This is the vertical shaft on which a 3.5 kg camera head turns without end. Heights are from the lower bearing's underside. Bearings of 30 mm bore sit at 0 to 7 and 23 to 30 mm, with a 1.5 mm circlip below the lower one. A collar fills 30 to 37, and a belt pulley of 30 mm bore 37 to 57, with an M4 set screw at 40.5. At 68 mm a 4 mm table with a 16.4 mm centre hole rests on the spindle, held by four M5 screws on a 34 x 54 mm rectangle that reach 9 mm below it. A fixed slip ring, 22 mm across, rises inside to 19 mm, and its 7.9 mm rotor goes on upward with the cables. The endless belt, 252 mm long, must pass over the top end. The drive gives up to 3 N m. 40 a year.

One piece carries bearings, pulley and table, so they all run true to one axis. It is turned from an 80 mm 6061 billet, with both bearing seats in one cut. The seats are 29.97 mm: thin bearing rings go out of round in a press fit, so they are set in retaining compound.

A 23 mm bore up to 21 mm leaves 0.5 mm round the slip ring. Above it an 8 mm bore takes the rotor. The thinnest wall, at the circlip's groove, is 2.8 mm.

The head is 76 mm across, 239 mm round, so the 252 mm belt slips over it. It is 9.5 mm thick, which gives the M5 threads 9 mm of aluminium, and a 44 mm step keeps it 1.5 mm off the pulley's rim. A 16 mm pilot centres the table. A flat 1 mm deep takes the set screw, which sees 3 N m / 15 mm = 200 N.

The part in FreeCAD (millimetres):

```python
"""Pan spindle. The lower bearing's underside lies at z = 379."""

import FreeCAD as App
import Part
from FreeCAD import Vector

WEB_Z = 411
HEAD_BEARING = (30, 42, 7)
PAN_BEARING_Z = (379, 402)
HEAD_SEAT = HEAD_BEARING[0] - 0.03
PULLEY_HUB, PULLEY_L, PULLEY_GAP = 7, 20, 5  # the hub begins PULLEY_GAP above WEB_Z, the face that the belt's motor is screwed to
TABLE_Z = 447
TABLE_T = 4
TABLE_PILOT = 16
SPINDLE_HEAD = 76
SEAT_SCREWS = (34, 54)
SEAT_Z = TABLE_Z + TABLE_T
CHEEK_T = 3
PULLEY_Z = WEB_Z + PULLEY_GAP
CORNERS = [(-1, -1), (1, -1), (-1, 1), (1, 1)]  # signs of x and y


def grid_of(x, y, z=0):
    return [Vector(i * x / 2, j * y / 2, z) for i, j in CORNERS]


def pierce(shape, places, d, depth):
    """Holes from these places, depth into the piece."""
    return shape.cut([Part.makeCylinder(d / 2, depth + 1, p - Vector(0, 0, depth)) for p in places])


def steps(rows, inside=False):
    """A turned contour as (radius, z), rising in z, from rows of (diameter, from, to, chamfer at the start, chamfer at the end)."""
    way, points = -1 if inside else 1, []
    for d, z0, z1, c0, c1 in rows:
        points += [(d / 2 - way * c0, z0)] * (c0 > 0) + [(d / 2, z0 + c0), (d / 2, z1 - c1)] + [(d / 2 - way * c1, z1)] * (c1 > 0)
    return points


def half_section(outside, bore):
    """What is revolved about z for a turned piece."""
    points = [Vector(r, 0, z) for r, z in steps(outside) + steps(bore, True)[::-1]]
    return Part.Face(Part.makePolygon(points + points[:1]))


PAN_CLIP, CLIP_Z, RING_TOP = (28.6, 1.5, 5, 3.5), PAN_BEARING_Z[0] - 1.6, 400  # DIN 471, 30 x 1.5
SPINDLE_OUTSIDE = [(HEAD_SEAT, CLIP_Z - 3, CLIP_Z, 0.5, 0), (PAN_CLIP[0], CLIP_Z, PAN_BEARING_Z[0], 0, 0), (HEAD_SEAT, PAN_BEARING_Z[0], PULLEY_Z + PULLEY_L, 0, 0),
                   (44, PULLEY_Z + PULLEY_L, PULLEY_Z + PULLEY_L + 1.5, 0.3, 0), (SPINDLE_HEAD, PULLEY_Z + PULLEY_L + 1.5, TABLE_Z, 0.5, 0.5), (TABLE_PILOT, TABLE_Z, SEAT_Z, 0, 0.5)]
SPINDLE_BORE = [(23, CLIP_Z - 3, RING_TOP, 0.5, 0), (8, RING_TOP, SEAT_Z, 0, 0.8)]
CHEEK_SCREWS = grid_of(*SEAT_SCREWS, SEAT_Z + CHEEK_T)
SET_FLAT, SET_FLAT_L = 1, 6

spindle = half_section(SPINDLE_OUTSIDE, SPINDLE_BORE).revolve(Vector(0, 0, 0), Vector(0, 0, 1), 360)
spindle = spindle.cut(Part.makeBox(5, 20, SET_FLAT_L, Vector(HEAD_BEARING[0] / 2 - SET_FLAT, -10, PULLEY_Z + PULLEY_HUB / 2 - SET_FLAT_L / 2)))
spindle = pierce(spindle, CHEEK_SCREWS, 5, SEAT_Z + CHEEK_T - PULLEY_Z - PULLEY_L)

result = spindle
Part.show(result)
```
